- Purpose: turns the worm over one axle of a small crawler and takes its drive from a coupler. Distances run from the coupler's middle.
- Coupler: web 3 thick, then a slot 3 wide and 3 deep, parallel to the worm's pin hole. The shaft butts on the web and must be free to tilt slightly.
- Sintered bushes, bore 8 H7: from 47.5 to 59.5 and from 105.8 to 117.8.
- Worm: bore 8, from 60 to 100.7, with a 3 mm cross pin at 64.
- Thrust bearing, bore 8, from 100.8 to 105.8.
- Load at rated drive: about 0.8 N m, and 380 N along the shaft from the coupler's end; both double at peak.
- Runs in grease. 300 a year.

Every bore on the line is 8, so a plain shaft of one diameter does the job and needs no shoulders. It is C45, ground to 7.96 over its whole length, which leaves at least 0.04 of play in the bushes. It runs from 1.5 to 116.8, so it butts on the coupler's web and stops 1 mm inside the outer bush.

The drive end is cut to a tongue 2.9 thick, with 0.1 of play in the slot so that the shaft can follow its own bushes. It is 3.3 long for a slot 3 deep, so the round shoulder never lands on the coupler. Its broad side lies along the pin hole's axis, as the slot does. At 0.8 N m the tongue's root sees about 45 MPa in torsion. The end thrust puts 380 N on about 23 mm², or 17 MPa.

The 3 mm pin hole goes straight through at 64.

CAD program (CadQuery, mm):

```python
"""Rear worm shaft."""

import cadquery as cq

LEAD_IN = 0.4
RUN = 0.04
SLOT_PLAY = 0.1  # comes off a block or tongue that lies between two milled faces
BUSH = (8, 12, 12)
AXLE_Y = 80
INNER_Y = 100
END_SEAL_ROOM = 0.8
WORM_PIN_Z = -16
SHAFT_D = 8
THRUST_W = 5
WORM_JOURNAL = SHAFT_D - RUN
COUPLER_WEB = 3
TONGUE_W = 3
TONGUE_L = 3
COUPLER_GAP = 0.3

WORM_SHAFT_START, WORM_SHAFT_END = COUPLER_WEB / 2, INNER_Y + END_SEAL_ROOM + THRUST_W + BUSH[2] - 1
TONGUE_T, TONGUE_CUT = TONGUE_W - SLOT_PLAY, TONGUE_L + COUPLER_GAP

shaft = (
    cq.Workplane("XY", origin=(0, 0, WORM_SHAFT_START))
    .circle(WORM_JOURNAL / 2)
    .extrude(WORM_SHAFT_END - WORM_SHAFT_START)
    .faces("<Z or >Z")
    .edges()
    .chamfer(LEAD_IN)
)

pin_hole = (
    cq.Workplane("YZ", origin=(0, 0, AXLE_Y + WORM_PIN_Z))
    .circle(3 / 2)
    .extrude(SHAFT_D, both=True)
)

tongue_sides = (
    cq.Workplane("XY", origin=(0, 0, WORM_SHAFT_START))
    .pushPoints([(0, (TONGUE_T + SHAFT_D) / 2), (0, -(TONGUE_T + SHAFT_D) / 2)])
    .rect(2 * SHAFT_D, SHAFT_D)
    .extrude(TONGUE_CUT)
)

result = shaft.cut(pin_hole).cut(tongue_sides)
```
